- Covers the cable channel on the outer side of a robot's lower arm, where people and workpieces can knock against it.
- The channel is 122 mm wide and open at both ends. Its two rims lie in one milled plane, and the casting is 140 mm wide over them.
- Datum: the middle of the covered stretch. M4 threads lie 61 mm to each side, at −100, 0 and +100 mm along the arm.
- Inside, a 25 mm conduit is held by clips that end 0.7 mm below the rims.
- Past the upper end the conduit bows outward, and it leans and slides on the cover's edge whenever the elbow moves.
- Someone may lean on the middle with 200 N.
- It swings with the arm, so weight counts a little. 300 a year.

With clips only 0.7 mm below the rims, nothing may reach inward, so the cover is a flat plate without bends or ribs. It is 138 × 224 mm, which keeps its long edges 1 mm inside the casting's.

I take 3.04 mm of 5052 aluminium, a third of the weight of steel. A load of 200 N in the middle of the 122 mm span, shared over 100 mm of length, gives 6.1 N m and about 40 MPa, far below yield.

The blank is laser-cut with its six 4.5 mm holes and 6 mm corners. Then it is tumbled, and that step matters here: the conduit slides on the upper edge, and a laser-cut edge would saw into it. Paint comes after tumbling. Low button-head screws hold it, so little stands out to catch on.

The model, in build123d:

```python
"""Arm cover."""

import math
from typing import NamedTuple
from build123d import *

X = Vector(1, 0, 0)
Y = Vector(0, 1, 0)
UP, DOWN = (Align.CENTER, Align.CENTER, Align.MIN), (Align.CENTER, Align.CENTER, Align.MAX)
SHEET = 3.04
CLEARANCE = {3: 3.4, 4: 4.5, 5: 5.5, 6: 6.6, 8: 9, 10: 11, 12: 13.5, 16: 18}
COUNTERBORE = {3: 6.5, 4: 8.2, 5: 10.2, 6: 11.5, 8: 15, 10: 17.5, 12: 20, 16: 32}


class Bolts(NamedTuple):
    """Like screws on one link. Their heads or washers bear at points and look along out; sink is the counterbore, depth the tapped hole."""
    link: str
    points: list
    out: Vector
    size: int
    length: int
    grip: float
    sink: float = 0
    kind: str = "Screw"
    body: str = ""
    depth: float = 0
    washer: str = ""


def plane(origin, normal, x_dir=None):
    x_dir = x_dir or (Y if abs(normal.X) > 0.9 else X)
    return Plane(origin, x_dir - normal * x_dir.dot(normal), normal)


def spots(on, points, height=0):
    return [on.from_local_coords((x, y, height)) for x, y in points]


def grid(xs, ys):
    return [(x, y) for x in xs for y in ys]


def rect(x0, x1, y0, y1, radius=0):
    return [(x0, y0, radius), (x1, y0, radius), (x1, y1, radius), (x0, y1, radius)]


ARM_FRONT = -104
ARM_BACK = 40
ARM_OUTER = 150
ARM_MIDDLE = (ARM_FRONT + ARM_BACK) / 2
ARM_COVER = plane((ARM_MIDDLE, ARM_OUTER, 265), Y)
ARM_COVER_OUTLINE = rect(-69, 69, -112, 112, 6)
ARM_COVER_BOLTS = Bolts("arm", spots(ARM_COVER, grid((-61, 61), (-100, 0, 100)), SHEET), Y, 4, 10, SHEET, kind="Button screw")


def outline(corners, inset=0):
    """A face through corners (x, y) or (x, y, radius). inset moves the sides of an anticlockwise outline inward."""
    points, bends = [Vector(*c[:2]) for c in corners], []
    for k, corner in enumerate(corners):
        a, b = (points[k - 1] - points[k]).normalized(), (points[(k + 1) % len(points)] - points[k]).normalized()
        point = points[k] + (a + b) * (inset / b.cross(a).Z if inset else 0)
        radius, half = corner[2] if len(corner) > 2 else 0, math.acos(max(a.dot(b), -1)) / 2
        if radius:
            crown = point + (a + b).normalized() * (radius / math.sin(half) - radius)
            bends.append([point + a * radius / math.tan(half), crown, point + b * radius / math.tan(half)])
        else:
            bends.append([point])
    edges = []
    for bend, after in zip(bends, bends[1:] + bends[:1]):
        edges += [Edge.make_three_point_arc(*bend)] if len(bend) > 1 else []
        edges.append(Edge.make_line(bend[-1], after[0]))
    face = Face(Wire(edges))
    return face if face.normal_at().Z > 0 else -face


def seats(bolts, frame=Plane.XY, height=0):
    """Where the heads or washers bear, for a piece that is built on frame."""
    return [frame.location.inverse() * plane(p, bolts.out).offset(height).location for p in bolts.points]


def spot_face(bolts, diameter, height, frame=Plane.XY):
    with Locations(*seats(bolts, frame)):
        Cylinder(diameter / 2, height, align=UP, mode=Mode.SUBTRACT)


def drill(*patterns, frame=Plane.XY):
    for bolts in patterns:
        with Locations(*seats(bolts, frame)):
            Cylinder(CLEARANCE[bolts.size] / 2, bolts.grip, align=DOWN, mode=Mode.SUBTRACT)
        if bolts.sink:
            spot_face(bolts, COUNTERBORE[bolts.size], bolts.sink, frame)


with BuildPart() as cover:
    extrude(outline(ARM_COVER_OUTLINE), SHEET)
    drill(ARM_COVER_BOLTS, frame=ARM_COVER)

result = cover.part
```
